Design the clamp that holds the root of a drone's boom between two hub plates. Take the boom's axis as datum: the plates' inner faces lie 11 mm above and below it. The boom is an 18 mm tube with a 0.5 mm wall. Its end lies 6 mm inboard of the clamp's middle, and an open slot, 3 mm wide and 7.5 mm long, runs in from that end along the underside. Two M3 screws pass 12.5 mm either side of the axis, from below, into nuts in the upper plate whose 4.55 mm barrels hang 2 mm below it. The lower plate has a 7.2 x 3.2 mm round-ended slot under the axis, long across the boom. The root pushes with 50 N at full thrust. The boom must come out with the hub assembled, and go back the same way up. Yearly need: 900.

Two jobs meet here: gripping the tube, and tying the plates together. I make one collar, 10 x 35 x 22 mm, and slit only one side of it by 1 mm. The screw on that side closes the slit onto the boom. The other screw passes solid material and clamps both plates firmly, however the grip is set.

A 2.8 mm wide rib stands 1.2 mm up from the seat's floor and enters the boom's slot. It sets the boom upright, and because the slot is open-ended the boom still slides out once the slit's screw is slack.

On top, two 4.8 mm sockets, 2.5 mm deep, take the nut barrels with 0.5 mm to spare below, so the plate seats on the collar and not on the nuts. A key underneath locates the collar in the lower plate. It is moulded in glass-filled nylon; the closed round seat calls for slides in the mould.

The part in FreeCAD (millimetres):

```python
"""Inner clamp. Slit collar round a boom's root. The screw at +y crosses the slit and draws it shut; the one at -y holds both hub plates on the solid side."""

import math
import FreeCAD as App
import Part
from FreeCAD import Vector

M3_CLEAR = 3.2
DRAFT, CORE_DRAFT = 1.0, 0.7
EDGE, LEAD_IN = 0.3, 0.5
BOOM_D = 18.0
BOOM_L = 378.0
KEY_D = 2.8
KEY_H = 1.2
HUB_GAP = 22.0
COLLAR_SLIT = 1.0
COLLAR_SOCKET_D = 4.8
CLAMP_L, CLAMP_W, CLAMP_SCREW_Y, CLAMP_CORNER = 10.0, 35.0, 12.5, 3.5
CLAMP_SPLIT = 0.25  # only a default, for halves moulded apart: this collar's halves join with no gap and are then slit
CLAMP_KEY = (7.0, 3.0)
CLAMP_KEY_H = 1.2
NUT_SOCKET_DEPTH = 2.5  # the nuts' barrels stay off the floor
CLAMP_CORE_Y, CLAMP_CORE, CLAMP_CORE_DEPTH = 7.0, (6.0, 2.4), 3.0

X, Z = Vector(1, 0, 0), Vector(0, 0, 1)


def lean(height, angle=DRAFT):
    return height * math.tan(math.radians(angle))


def rounded_rectangle(length, width, radius, z):
    """A wire about the z axis, at height z."""
    x, y = length / 2, width / 2
    cx, cy = x - radius, y - radius
    return Part.Wire([
        Part.makeLine(Vector(-cx, -y, z), Vector(cx, -y, z)),
        Part.makeCircle(radius, Vector(cx, -cy, z), Z, 270, 360),
        Part.makeLine(Vector(x, -cy, z), Vector(x, cy, z)),
        Part.makeCircle(radius, Vector(cx, cy, z), Z, 0, 90),
        Part.makeLine(Vector(cx, y, z), Vector(-cx, y, z)),
        Part.makeCircle(radius, Vector(-cx, cy, z), Z, 90, 180),
        Part.makeLine(Vector(-x, cy, z), Vector(-x, -cy, z)),
        Part.makeCircle(radius, Vector(-cx, -cy, z), Z, 180, 270),
    ])


def slot(length, width, z):
    """A wire with round ends, along x, at height z. The length is overall."""
    r = width / 2
    x = length / 2 - r
    return Part.Wire([
        Part.makeLine(Vector(-x, -r, z), Vector(x, -r, z)),
        Part.makeCircle(r, Vector(x, 0, z), Z, 270, 450),
        Part.makeLine(Vector(x, r, z), Vector(-x, r, z)),
        Part.makeCircle(r, Vector(-x, 0, z), Z, 90, 270),
    ])


def drafted_slot(length, width, z, height):
    """A slot's prism from z, up or down, that narrows away from z."""
    d = 2 * lean(abs(height))
    return Part.makeLoft([slot(length, width, z), slot(length - d, width - d, z + height)], True, True)


def core_pin(diameter, tip_z, root_z):
    """What a tapered pin of the mould leaves: a hole of this diameter at its tip."""
    height = root_z - tip_z
    return Part.makeCone(diameter / 2, diameter / 2 + lean(height, CORE_DRAFT), height, Vector(0, 0, tip_z))


def boom_seat():
    """The boom's room in a clamp, with a lead-in at each mouth."""
    side = [(CLAMP_L / 2 - LEAD_IN, BOOM_D / 2), (CLAMP_L / 2 + LEAD_IN, BOOM_D / 2 + 2 * LEAD_IN), (BOOM_L, BOOM_D / 2 + 2 * LEAD_IN), (BOOM_L, 0)]
    points = [Vector(x, r, 0) for x, r in side[::-1]] + [Vector(-x, r, 0) for x, r in side]
    return Part.Face(Part.makePolygon(points + points[:1])).revolve(Vector(0, 0, 0), X, 360)


CLAMP_BACK = HUB_GAP / 2


def clamp_half(gap=CLAMP_SPLIT):
    """Half a boom clamp about the boom's axis, x, before the boom's seat is cut. Its back bears on the hub plate all round both screws."""
    pin = core_pin(M3_CLEAR, gap / 2, CLAMP_BACK)
    core = drafted_slot(*CLAMP_CORE, CLAMP_BACK, -CLAMP_CORE_DEPTH)
    d = lean(CLAMP_BACK - gap / 2)
    half = Part.makeLoft([
        rounded_rectangle(CLAMP_L, CLAMP_W, CLAMP_CORNER, gap / 2),
        rounded_rectangle(CLAMP_L - 2 * d, CLAMP_W - 2 * d, CLAMP_CORNER - d, CLAMP_BACK),
    ], True, True)
    for side in (-1, 1):
        half = half.cut(pin.translated(Vector(0, side * CLAMP_SCREW_Y, 0)))
        half = half.cut(core.translated(Vector(0, side * CLAMP_CORE_Y, 0)))
    return half


def plate_key():
    """The key on a clamp's back, which enters a slot of the lower plate."""
    key = drafted_slot(*CLAMP_KEY, CLAMP_BACK, CLAMP_KEY_H)
    top = [e for e in key.Edges if e.CenterOfMass.z > CLAMP_BACK + CLAMP_KEY_H - 0.01]
    return key.makeChamfer(EDGE, top).rotated(Vector(0, 0, 0), Z, 90)


key, rib_l = plate_key(), CLAMP_L / 2 - LEAD_IN - KEY_D / 2

half = clamp_half(0)
collar = half.fuse(half.mirror(Vector(0, 0, 0), Z)).removeSplitter()
collar = collar.cut(boom_seat())
collar = collar.cut(Part.makeBox(2 * CLAMP_L, CLAMP_W, COLLAR_SLIT, Vector(-CLAMP_L, 0, -COLLAR_SLIT / 2)))

rib = Part.Face(slot(rib_l + KEY_D, KEY_D, KEY_H - BOOM_D / 2)).extrude(Vector(0, 0, -KEY_H - 0.2))
rib = rib.translated(Vector(-rib_l / 2, 0, 0))
collar = collar.fuse(key.rotated(Vector(0, 0, 0), X, 180)).fuse(rib).removeSplitter()

for y in (-CLAMP_SCREW_Y, CLAMP_SCREW_Y):
    back = Vector(0, y, CLAMP_BACK)
    socket = Part.makeCylinder(COLLAR_SOCKET_D / 2, NUT_SOCKET_DEPTH, back, -Z)
    sink = Part.makeCone(COLLAR_SOCKET_D / 2 + LEAD_IN, COLLAR_SOCKET_D / 2, LEAD_IN, back, -Z)
    collar = collar.cut(socket).cut(sink)

result = collar
Part.show(result)
```
